Each end of a supply fuse in a control transformer is held, and connected, by one of these. The fuse has caps 10.3 mm in diameter and 9.5 mm long, and is pressed in and pulled out from above; 5 to 40 N at each end is comfortable. Its axis lies 13.5 mm above a flat brass strip at least 6 mm wide, to which the piece is fixed with a 2 mm rivet directly under the axis. The plastic bay leaves 15 mm across the fuse and 8 mm along it. The current is 1.58 A, continuous, in a cabinet at 40 °C with some oil mist. With four in each transformer, 80,000 are used a year.

The piece has to be spring and conductor at once, which points to phosphor bronze: 0.8 mm strip, 6.5 mm wide, blanked, formed on a multi-slide and tinned against the mist. At 1.58 A the section is generous; stiffness sets it.

Two legs rise from a flat foot with a 2.1 mm rivet hole. Each leg wraps 28° of the cap at the height of the axis, so the fuse settles at 13.5 mm. Above the seated cap the gap narrows to 9.4 mm, and each leaf must spread about 0.44 mm further to let the cap out. That holds the fuse down.

The lips flare at 35° to a mouth 12.3 mm wide with a cap seated. Empty, with the legs bent in as below, the mouth is about 10.8 mm, which still guides a 10.3 mm cap in; the gap is then about 8.2 mm, and the cap spreads each leaf by 1.07 mm on its way. With the leaves spread the clip is about 14.8 mm wide, inside the 15 mm bay. Bends have an inside radius of 1.6 mm, two thicknesses, to avoid cracks. Each leaf should press with 12 to 18 N; this and the pull are to be tested. A clip formed to the shape in which it sits on its cap would press with nothing. So each leg is bent 2.6° further in at the foot, and the model shows the clip like that, empty. The cap then holds each leaf 0.5 mm out at the height of the axis; 14.2 mm of this strip, at 110 GPa, gives about 32 N/mm, so 16 N.

The model, in CadQuery:

```python
"""Fuse clip for 10x38 fuses, drawn empty, as it is formed.

The legs are bent 2.6 degrees further in than they sit on a 10.3 cap, so that the leaves press with 12 to 18 N each.
"""

from math import cos, radians, sin
import cadquery as cq

CEILING = 21
RIVET_HOLE = 2.1
FUSE_D = 10.3
FUSE_Z = 34.5
SPRING_T = 0.8
SPRING_R = 1.6
CLIP_L = 6.5
CLIP_PRELOAD = 2.6  # degrees that the legs are bent further in than they sit on a cap
WRAP, FLARE, LAND, LIP = 14, 35, 0.9, 1.8


def sind(angle):
    return sin(radians(angle))


def cosd(angle):
    return cos(radians(angle))


OUTSIDE_R = SPRING_R + SPRING_T
CLIP_HALF = FUSE_D / 2 * cosd(WRAP) - LAND * sind(WRAP) - OUTSIDE_R * (1 - cosd(WRAP))
CLIP_LEG = FUSE_Z - CEILING - OUTSIDE_R - (FUSE_D / 2 + OUTSIDE_R) * sind(WRAP) - LAND * cosd(WRAP)
CLIP_PATH = [(CLIP_HALF - SPRING_R, 90 + CLIP_PRELOAD, SPRING_R), (CLIP_LEG, -WRAP, SPRING_R), (LAND, 2 * WRAP, FUSE_D / 2),
             (LAND, -WRAP - FLARE, SPRING_R), (LIP, 0, 0)]


def bent(path, thickness, width, plane):
    """A strip that lies on the plane's x axis and follows a path of flats and bends."""

    def beside(x, y, way, distance):
        """The point at a distance to the right of a heading."""
        return x + distance * sind(way), y - distance * cosd(way)

    x, y, way = 0, thickness, 0
    strip = cq.Workplane(plane).moveTo(x, y)
    back = []  # the other face of the strip: arc midpoint (None for a flat) and end point
    for flat, turn, radius in path:
        back.append((None, beside(x, y, way, thickness)))
        x, y = x + flat * cosd(way), y + flat * sind(way)
        strip = strip.lineTo(x, y)
        if turn:
            r = radius if turn > 0 else -(radius + thickness)
            center = beside(x, y, way, -r)
            middle = way + turn / 2
            back.append((beside(*center, middle, r + thickness), beside(x, y, way, thickness)))
            way += turn
            x, y = beside(*center, way, r)
            strip = strip.threePointArc(beside(*center, middle, r), (x, y))

    strip = strip.lineTo(*beside(x, y, way, thickness))
    for middle, end in reversed(back):
        strip = strip.threePointArc(middle, end) if middle else strip.lineTo(*end)
    return strip.close().extrude(width / 2, both=True)


path = CLIP_PATH
width = CLIP_L

clip = (
    bent(path, SPRING_T, width, "XZ")
    .mirror("YZ", union=True)
    .cut(cq.Workplane("XY").circle(RIVET_HOLE / 2).extrude(2 * SPRING_T, both=True))
)

result = clip
```
